The ram carries a press's force from its piston out to a force transducer. Datum: its lower face, on the axis.

- Below: piston and ball nut. The nut's body, 40 across, enters 17 mm. Six M6 on a 51 circle at ±45°, ±90°, ±135°; 4 mm pin at radius 26, 160°.
- Inside: the screw's end with a plastic guide, 37.7 across, which runs between 26 and 254 mm up and needs a smooth wall. Air must escape.
- Top, at 296: the transducer, 65 across, with a spigot 39.96 x 3. Six M6 on a 50 circle, at 30° and every 60°; 4 mm pin at radius 26, 120°.
- Outside: a buffer ring, 65 bore, round the lowest 12 mm; a greased bronze bush, 65 bore and 42 long, whose lower edge runs between 18 and 218 mm up; then a rubber wiper.

Loads: 11 kN both ways; 257 N m of bending at the bush. 200 mm strokes at 300 mm/s, 5 million cycles. 300 a year.

The surface decides this piece, not its strength: 257 N m bends a tube of 65 by 38 with only 11 MPa. The bush and wiper need a hard, smooth rod, so I turn it from 42CrMo4, induction harden it 1.5 mm deep, grind it and plate it with chrome. It is ground to 64.9, and the chrome takes up part of that play.

The bore is 38 mm, honed, and gives the screw's guide 0.15 mm a side. Both ends open to 40 mm for 19 mm: the lower one centres the nut, the upper one the transducer's spigot. Short cones lead from one bore to the other.

The wall of about 12 mm at the ends has room for M6 threads, 16 deep, with 2.5 mm of steel left toward the bore at the nut's end. A 4 mm pin hole in each face fixes the angle. A 3 mm hole near the lower end lets air in and out as the screw moves. It sits 23 mm up, so at full stroke it runs 5 mm into the bush, where a sharp mouth would scrape off grease and bronze. Its outer edge is therefore rounded by 0.5 mm, and polished before the chrome goes on.

The part in build123d (millimetres):

```python
"""Ram."""

import math
from build123d import *

EDGE = 0.5  # lead-in chamfer
PITCH = {4: 0.7, 5: 0.8, 6: 1, 8: 1.25, 10: 1.5}
SIX = [60 * k for k in range(6)]
SIX_BETWEEN = [a + 30 for a in SIX]
PIN_D = 4
PIN_L = 10
PIN_ROOM = 1
PIN_DEPTH = PIN_L / 2 + PIN_ROOM
TIP_SIDE = -60  # the side of the tip transducer's plug
NUT_D = 40
NUT_L = 85
NUT_FLANGE_T = 12
NUT_CIRCLE = 51
NUT_BOLTS = [45, 90, 135, 225, 270, 315]
PISTON_L = 56
RAM_D, TOOL_CIRCLE = 65, 50
RAM_L, RAM_BORE, RAM_THREAD = 296, 38, 16  # the bore is honed for the screw guide
RAM_SEAT_L = NUT_L - NUT_FLANGE_T - PISTON_L + 2
RAM_PIN_R, PISTON_PIN_SIDE, TIP_PIN_SIDE = 26, 160, TIP_SIDE + 180
RAM_PLAY = 0.1  # the chrome takes up a quarter of it, and the bush half as it is pressed in
RAM_VENT_D, RAM_VENT_Z = 3, RAM_SEAT_L + 4  # lets the air in and out as the screw leaves and enters the ram
RAM_VENT_ROUND = 0.5  # the vent's mouth runs into the bush at full stroke and mustn't scrape it; polished before plating
RAM_OUTSIDE = [(RAM_D - RAM_PLAY, 0, EDGE), (RAM_D - RAM_PLAY, RAM_L, EDGE)]
RAM_INSIDE = [(NUT_D, 0, EDGE), (NUT_D, RAM_SEAT_L), (RAM_BORE, RAM_SEAT_L + 1), (RAM_BORE, RAM_L - RAM_SEAT_L - 1), (NUT_D, RAM_L - RAM_SEAT_L), (NUT_D, RAM_L, EDGE)]


def polar(r, angle):
    return r * math.cos(math.radians(angle)), r * math.sin(math.radians(angle))


def circle_of(d, angles):
    return [polar(d / 2, a) for a in angles]


def at_height(points, z):
    return [(x, y, z) for x, y in points]


def from_below(points, z):
    return [Location((x, y, z), (180, 0, 0)) for x, y in points]


def radial(r, angle, z):
    """A place on a round wall, with its z axis pointing outward."""
    return Rot(0, 0, angle) * Pos(r, 0, z) * Rot(0, 90, 0)


def broken(corners):
    """The closed outline (radius, z) through these corners, with their chamfers."""
    points, outline = [(c[0] / 2, c[1]) for c in corners], []
    for k, (p, corner) in enumerate(zip(points, corners)):
        for q in (points[k - 1], points[(k + 1) % len(points)]) if len(corner) > 2 else ():
            share = corner[2] / math.dist(p, q)
            outline.append((p[0] + (q[0] - p[0]) * share, p[1] + (q[1] - p[1]) * share))
        if len(corner) == 2:
            outline.append(p)
    return outline


def half_section(outside, inside=None):
    inside = inside or [(0, outside[0][1]), (0, outside[-1][1])]
    with BuildSketch(Plane.XZ) as section:
        Polygon(*broken(outside + inside[::-1]), align=None)
    return section.sketch


def tapped(d, thread, pitch=None):
    """A blind tapped hole from z = 0 down: the thread, the tap drill below it and the drill's point."""
    pitch = pitch or PITCH[d]
    core, depth = d - pitch, thread + 2 * pitch
    with BuildPart() as hole:
        revolve(half_section([(0, -depth - 0.18 * core), (core, -depth), (core, -thread), (d, -thread), (d, 0)], [(0, 0)]), Axis.Z)
    return hole.part


PISTON_PIN, TIP_PIN = circle_of(2 * RAM_PIN_R, (PISTON_PIN_SIDE, TIP_PIN_SIDE))

with BuildPart() as ram:
    revolve(half_section(RAM_OUTSIDE, RAM_INSIDE), Axis.Z)
    with Locations(*from_below(circle_of(NUT_CIRCLE, NUT_BOLTS), 0), *[Pos(p) for p in at_height(circle_of(TOOL_CIRCLE, SIX_BETWEEN), RAM_L)]):
        add(tapped(6, RAM_THREAD), mode=Mode.SUBTRACT)
    with Locations(*from_below([PISTON_PIN], 0), Pos(*TIP_PIN, RAM_L)):
        Hole(PIN_D / 2, PIN_DEPTH)
    with Locations(radial(RAM_D / 2, 180, RAM_VENT_Z)):  # opposite the solid's seam, which would hinder the rounding
        Hole(RAM_VENT_D / 2, RAM_D / 2)
    fillet(ram.edges().filter_by_position(Axis.Z, RAM_VENT_Z - RAM_VENT_D, RAM_VENT_Z + RAM_VENT_D).sort_by(Axis.X)[0], RAM_VENT_ROUND)

result = ram.part
```
